- Carries four ball transfer units that lift a metal sheet off a welding table so that one person can slide it.
- Along the bar, from the first ball: balls at 0, 360, 720 and 1080; lifting beams below at 70 and 1100, each joined by one M8 screw through a 12 mm spacer sleeve.
- Ball unit: M8 stud 12 long, body 24 across, ball top 40 above its seat.
- When sunk, the bar rests on cross-members. From their top, the table's underside is at 40 and its face at 65.
- Stroke 10 up. The balls must end at least 3 below the table's face when sunk, and at least 3 above it when raised.
- Load: a 250 kg sheet spread over 24 balls, about 102 N each.
- 180 a year; dry shop with dust.

The heights nearly settle the thickness. Sunk, the ball's top stands at the bar's thickness plus 40 and may reach 62; raised, it must reach 68. That allows 18 to 22, and I take 20, which puts the balls 5 below and 5 above the table's face.

Stiffness agrees. The two inner balls press on a 1030 span, and a 30 x 20 steel bar sags about 0.9 mm under them. A 12 mm bar would sag over 4 mm, more than the 3 by which the balls must stand clear.

The bar is sawn from flat stock to 1200, drilled in a jig and zinc plated. Four M8 threads go right through for the ball units. Two 9 mm holes take the screws to the lifting beams. Their 8 mm heads stand on top and still pass 2 mm under the table when the bar is up. The 30 width gives the 24 mm ball bodies a full seat.

CAD program (build123d, mm):

```python
"""Ball bar. It lies along y, with the origin in the middle of its underside; the first ball is at y = -540."""

from collections import namedtuple
from functools import cache
from build123d import *

TUBE = 100
RAIL_TUBE_Z = 655
FRAME_TOP = RAIL_TUBE_Z + TUBE
BEARER_Z = FRAME_TOP + TUBE
BEARER_PITCH = 500
STRIP_W = 100
TRACK_W = 20
STRIPS = 14
STRIP_PITCH = STRIP_W + TRACK_W
TABLE_FRONT = 75
STRIP_YS = [TABLE_FRONT + STRIP_W / 2 + k * STRIP_PITCH for k in range(STRIPS)]
BALL_XS = [(k - 2.5) * BEARER_PITCH for k in range(6)]
BALL_YS = STRIP_YS[2::3]
BALL_BAR = (30, 20, 1200)
SPINE_YS = (435, 1465)
BALL_BAR_Y = (BALL_YS[0] + BALL_YS[-1]) / 2
UP = (0, 0, 1)
CUT = Mode.SUBTRACT
ON_FLOOR = (Align.CENTER, Align.CENTER, Align.MIN)
CLEARANCE = {3: 3.4, 4: 4.5, 5: 5.5, 6: 6.6, 8: 9, 10: 11}
COUNTERBORE = {3: 6.5, 4: 7.5, 5: 9.5, 6: 11, 8: 14, 10: 17.5}
Screws = namedtuple("Screws", "kind d length places")


def facing(way, point):
    return Location(Plane(origin=point, z_dir=way))


def screws(kind, d, length, way, points):
    """A pattern of screws whose heads bear at the points and look along way."""
    return Screws(kind, d, length, [facing(way, p) for p in points])


def rods(d, length, way, points, mode=Mode.ADD):
    with Locations(*[facing(way, p) for p in points]):
        Cylinder(d / 2, length, align=ON_FLOOR, mode=mode)


def places_on(part, pattern, at):
    """The screws of a pattern that reach a piece which stands at `at`, in the piece's own coordinates."""
    box = part.part.bounding_box()
    near = lambda p: all(lo - 0.5 <= v <= hi + 0.5 for v, lo, hi in zip(p, box.min, box.max))
    local = [at.inverse() * place for place in pattern.places]
    return [p for p in local if any(near(p.position - p.z_axis.direction * k) for k in range(pattern.length + 1))]


def drill(part, *patterns, at=Location(), sink=0, beyond=0, size=None):
    """Clearance holes, ISO 273 medium unless a size is given, with countersinks for countersunk screws, or counterbores `sink` deep."""
    for pattern in patterns:
        d, places = pattern.d, places_on(part, pattern, at)
        with Locations(*[p * Pos(0, 0, -pattern.length - beyond) for p in places]):
            Cylinder((size or CLEARANCE[d]) / 2, pattern.length + beyond, align=ON_FLOOR, mode=CUT)
        if pattern.kind == "sunk":
            with Locations(*[p * Pos(0, 0, -0.62 * d) for p in places]):
                Cone(d / 2, 1.12 * d, 0.62 * d, align=ON_FLOOR, mode=CUT)
        if sink:
            with Locations(*places):
                Cylinder(COUNTERBORE[d] / 2, sink, align=ON_FLOOR, mode=CUT)


BALL_BARS = [Pos(x, BALL_BAR_Y, BEARER_Z) for x in BALL_XS]
BALL_BAR_SCREWS = screws("cap", 8, 50, UP, [(x, y, BEARER_Z + BALL_BAR[1]) for x in BALL_XS for y in SPINE_YS])


@cache
def make_ball_bar():
    with BuildPart() as bar:
        Box(BALL_BAR[0], BALL_BAR[2], BALL_BAR[1], align=ON_FLOOR)
        rods(8, BALL_BAR[1], UP, [(0, y - BALL_BAR_Y, 0) for y in BALL_YS], CUT)  # M8
        drill(bar, BALL_BAR_SCREWS, at=BALL_BARS[0])
    return bar.part


result = make_ball_bar()
```
